A painting robot's cable box is screwed to the back of its base, and we need the seal between them. Both hold protective air at up to 30 mbar; outside are solvent vapour and overspray.

Measure x from the centreline and y up from the floor. The base's flat face spans x ±165 and y 16 to 245. The box's face is as wide and runs from y 22 upward past the base's. Cables and air pass through a window in both faces, x ±100 and y 45 to 190, with 20 mm corners. Six M8 screws, with their heads inside the box, cross the joint at x ±125, y 58, 132 and 206. Tightened, the faces stand 2 mm apart. The box comes off only for major repairs. We build 300 robots a year.

The joint has to hold a slight overpressure and resist solvent, so I choose FKM rubber, as closed-cell sponge. I start with 2.5 mm sheet: squeezed to the 2 mm gap it gives up 20%, enough to follow two milled faces. Solid rubber wouldn't get there. It keeps its volume and has to flow out sideways, from lands up to 65 mm wide. Six M8 screws of class 10.9 press it with about 6 × 25 kN / 44 400 mm² = 3.4 MPa, and 20% would take tens of MPa. The sponge needs about 0.1 MPa, or 4.4 kN in all, still some 30 times the air's pressure. So the screws are drawn only to the 2 mm gap, and thread locker holds them there.

The outline covers the area that both faces share, x ±165 and y 22 to 245, with 14 mm corners. The opening repeats the window exactly, so no rubber hangs in the way of the cables. Six 9 mm holes clear the M8 screws. Between each hole and the window there remain at least 125 − 4.5 − 100 = 20.5 mm of rubber. The air can still reach the holes past the screw heads inside the box, so what seals them from the booth is the land outside them: at least 58 − 4.5 − 22 = 31.5 mm.

At 300 a year a cutting die isn't needed. A water jet cuts outline, window and holes in one go from the flat sheet. It must not go on the laser: burnt FKM gives off hydrogen fluoride, which is poisonous and eats the machine.

The part in build123d (millimetres):

```python
"""Entry box gasket."""

import math
from collections import namedtuple
from build123d import *

SWIVEL_POSE = -15
BASE = Rot(0, 0, -SWIVEL_POSE)
BASE_REAR = BASE * Plane.YZ.location  # x across, y up, z rearward
GASKET, GASKET_SHEET = 2, 2.5  # as squeezed, and as cut
CLEARANCE = {3: 3.4, 4: 4.5, 5: 5.5, 6: 6.6, 8: 9, 10: 11, 12: 13.5, 16: 17.5, 20: 22}
Bolts = namedtuple("Bolts", "name body frame z way points m length grip")
CENTRE = ((0, 0),)


def mirrored(half):
    """Points or circles of the +x side, followed by those of the -x side."""
    return (*half, *((-x, *rest) for x, *rest in reversed(half)))


def rectangle(x0, x1, y0, y1, r):
    return (x1 - r, y0 + r, r), (x1 - r, y1 - r, r), (x0 + r, y1 - r, r), (x0 + r, y0 + r, r)


ENTRY_HALF, ENTRY_LOW, ENTRY_HIGH, ENTRY_FACE = 165, 22, 245, 285
ENTRY_WINDOW = rectangle(-100, 100, 45, 190, 20)
BOX_FRONT = ENTRY_FACE + GASKET
BOX_BOLTS = Bolts("entry box", "base", BASE_REAR, BOX_FRONT + 9, 1, mirrored(((125, 58), (125, 132), (125, 206))), 8, 25, 9 + GASKET)


def outline(circles, z=0, frame=Location(), inset=0):
    """A face bounded by circles (x, y, radius) and their tangents, anticlockwise. A negative radius is hollow."""
    circles = [(x, y, r - inset if r else 0) for x, y, r in circles]
    with BuildSketch() as sketch:
        if len(circles) == 1:
            with Locations(circles[0][:2]):
                Circle(circles[0][2])
        else:
            pairs = list(zip(circles, [*circles[1:], circles[0]]))
            normals = [math.atan2(b[1] - a[1], b[0] - a[0]) - math.acos((a[2] - b[2]) / math.dist(a[:2], b[:2])) for a, b in pairs]

            def rim(circle, angle):
                return circle[0] + circle[2] * math.cos(angle), circle[1] + circle[2] * math.sin(angle)

            with BuildLine():
                for (here, following), before, after in zip(pairs, [normals[-1], *normals], normals):
                    if here[2]:
                        turn = (after - before) % math.copysign(math.tau, here[2])
                        ThreePointArc(rim(here, before), rim(here, before + turn / 2), rim(here, after))
                    Line(rim(here, after), rim(following, after))
            make_face()
    face = sketch.face()
    return frame * Pos(0, 0, z) * (face if face.normal_at().Z > 0 else -face)


def slab(circles, z0, z1, frame=Location(), inset=0, mode=Mode.ADD):
    extrude(outline(circles, z0, frame, inset), z1 - z0, dir=Plane(frame).z_dir, mode=mode)


def disc(d, z0, z1, points=CENTRE, frame=Location(), mode=Mode.ADD):
    with Locations(*[frame * Pos(x, y, (z0 + z1) / 2) for x, y in points]):
        Cylinder(d / 2, abs(z1 - z0), mode=mode)


circles = rectangle(-ENTRY_HALF, ENTRY_HALF, ENTRY_LOW, ENTRY_HIGH, 14)
thickness = GASKET_SHEET
holes = BOX_BOLTS.points
hole_d = CLEARANCE[8]
opening = outline(ENTRY_WINDOW)

with BuildPart() as piece:
    slab(circles, 0, thickness)
    if opening:
        with BuildSketch() as window:
            add(opening)
            with Locations(*holes):
                Circle(hole_d / 2 + 4, mode=Mode.SUBTRACT)
        extrude(window.sketch, thickness, mode=Mode.SUBTRACT)
    disc(hole_d, 0, thickness, holes, mode=Mode.SUBTRACT)

result = piece.part
```
